This tunnel leads cooling air through a PCR instrument and carries its heat sink. Coordinates in mm: x from the middle, y rearward from the footprint's middle, z above the bench.
- Floor: z 28.5, M3 nuts at (±68, −85) and (±68, 100).
- Heat sink: plate 120 x 120, underside z 131, centre y −35, M3 screws at (±53, −88) and (±53, 8). Its fins hang 45 down, within x ±46.5, y −95 to 25. The lid presses it down with 58 N.
- Fan: 92 x 92 x 25, centre z 79, on a rear panel at y 143.5. Its lead leaves to the right at y 131, z 55.
- A baffle closes the front round the fins, up to y −102. Its opening, x ±49 and from z 85 up to the roof, lets the air in, and its shelf runs on under the fins to y 25.
- The latch's rocker, 44 wide, must stop with its back at y −118.3, z 131, under a 100 N push rearward.
- The controller on the right and the power supply above the rear end also need some air.
- 1,000 a year.

Three sides of a tunnel, with the instrument's floor as the fourth, make a hat section: 1.5 mm galvanised sheet, laser-cut and folded, with feet for the floor screws. Inside it is 117 mm wide and 101 mm high, so the fan stands within its rear end.

The roof's opening, 96 x 121 mm, passes the fins with 1.5 mm at each side. The sink's plate covers it but for 0.5 mm at front and rear, and rests on 9 mm of flat roof to the left and right. Clinch nuts take its screws, as the sheet is too thin for a thread.

A tongue of the roof runs forward to y −118.3 and stops the rocker. The push meets the sheet edge on, where it is stiff, and the tongue widens from 36 to 90 mm toward the roof to spread it.

Four slots in the right wall draw air past the controller, and four in the roof past the supply. A 14 mm hole takes a grommet for the fan's lead.

CAD program (FreeCAD, mm):

```python
"""Duct. A tunnel from the baffle to the fan; the sink's fins hang through its roof, whose tongue stops the rocker behind the button."""

import math
import FreeCAD as App
import Part
from FreeCAD import Vector

STEP_FRONT = -124
SHEET = 1.5
CLINCH_D = 4.2
PAN, REAR = 27, 145  # outer faces of the chassis
FLOOR = PAN + SHEET
PIN_Z = 42
ROCKER_PIN_Y = -133
ROCKER_HALF = 22
PRESS = 2.7
BLOCK_Y = -40
SINK_Z = 141
SINK_T = 10
SINK_FROM = -55
SINK_TO = 65
DUCT_HALF = 60
THROAT = 48
BAFFLE_Y = -103.5
FAN_LEAD_Y = REAR - 14
FAN_LEAD_Z = 55
FAN_GROMMET_D = 14
RIGHT, AFT, UP = Vector(1, 0, 0), Vector(0, 1, 0), Vector(0, 0, 1)


def pressed(z):
    """The y of the rocker's back at that height, with the button pressed."""
    angle = math.radians(PRESS)
    return ROCKER_PIN_Y + (STEP_FRONT + SHEET - ROCKER_PIN_Y) / math.cos(angle) + (z - PIN_Z) * math.tan(angle)


def both(*half):
    """A symmetric outline from its right half."""
    return [*half, *[(-x, *rest) for x, *rest in reversed(half)]]


def rounded(corners):
    """A face with square corners, each given as a point and its radius."""
    edges = []
    points = [point for point, r in corners]
    last = None
    for i, (p, r) in enumerate(corners):
        u = (points[i - 1] - p).normalize()
        v = (points[(i + 1) % len(points)] - p).normalize()
        start, end = p + u * r, p + v * r
        if last is None:
            first = start
        else:
            edges.append(Part.makeLine(last, start))
        if r:
            middle = p + (u + v) * (r * (1 - math.sqrt(0.5)))
            edges.append(Part.Arc(start, middle, end).toShape())
        last = end
    edges.append(Part.makeLine(last, first))
    return Part.Face(Part.Wire(edges))


def slot(length, width, depth):
    """A slot along y, centred on the origin."""
    r, y = width / 2, (length - width) / 2
    outline = Part.Wire([
        Part.makeLine(Vector(r, -y, 0), Vector(r, y, 0)),
        Part.Arc(Vector(r, y, 0), Vector(0, y + r, 0), Vector(-r, y, 0)).toShape(),
        Part.makeLine(Vector(-r, y, 0), Vector(-r, -y, 0)),
        Part.Arc(Vector(-r, -y, 0), Vector(0, -y - r, 0), Vector(r, -y, 0)).toShape()])
    return Part.Face(outline).extrude(UP * depth)


roof, inner = SINK_Z - SINK_T - SHEET, DUCT_HALF - SHEET

# bent sheet, with inner radii of one thickness
front = BAFFLE_Y + 2
inside = both((DUCT_HALF + 15, FLOOR, 0), (inner, FLOOR, 2 * SHEET), (inner, roof, SHEET))
outside = both((DUCT_HALF + 15, FLOOR + SHEET, 0), (DUCT_HALF, FLOOR + SHEET, SHEET), (DUCT_HALF, roof + SHEET, 2 * SHEET))
section = rounded([(Vector(x, front, z), r) for x, z, r in inside + outside[::-1]])
duct = section.extrude(AFT * (REAR - 4 - front))

# tongue
corners = both((ROCKER_HALF - 4, pressed(roof + SHEET)), (THROAT - 3, front))
points = [Vector(x, y, roof) for x, y in corners]
tongue = Part.Face(Part.makePolygon(points + points[:1])).extrude(UP * SHEET)
duct = duct.fuse(tongue).removeSplitter()

# throat for the sink's fins
low, high = BLOCK_Y + SINK_FROM - 0.5, BLOCK_Y + SINK_TO + 0.5
throat = rounded([(Vector(x, y, roof), 1) for x, y in ((-THROAT, low), (THROAT, low), (THROAT, high), (-THROAT, high))])
cuts = [throat.extrude(UP * (SINK_Z - roof))]

slots = [slot(20, 4, SHEET).translated(Vector(x, 0, 0)) for x in (-15, -5, 5, 15)]
side = App.Placement(Vector(inner, 70, 105), App.Rotation(Vector(1, 1, 1), 120))  # x along y, y along z
cuts += [s.transformed(side.toMatrix()) for s in slots]  # draw air over the controller
cuts += [s.translated(Vector(0, 105, roof)) for s in slots]  # and over the supply

# fan lead's grommet
cuts.append(Part.makeCylinder(FAN_GROMMET_D / 2, 8, Vector(DUCT_HALF - 8, FAN_LEAD_Y, FAN_LEAD_Z), RIGHT))

for x in (1, -1):
    # duct screws
    for y in (-85, 100):
        cuts.append(Part.makeCylinder(3.4 / 2, 8, Vector(x * (DUCT_HALF + 8), y, FLOOR + SHEET - 8)))
    # clinch nuts of the sink screws
    for y in (-48, 48):
        cuts.append(Part.makeCylinder(CLINCH_D / 2, SHEET, Vector(x * (THROAT + 5), BLOCK_Y + y, roof)))

result = duct.cut(cuts)
Part.show(result)
```
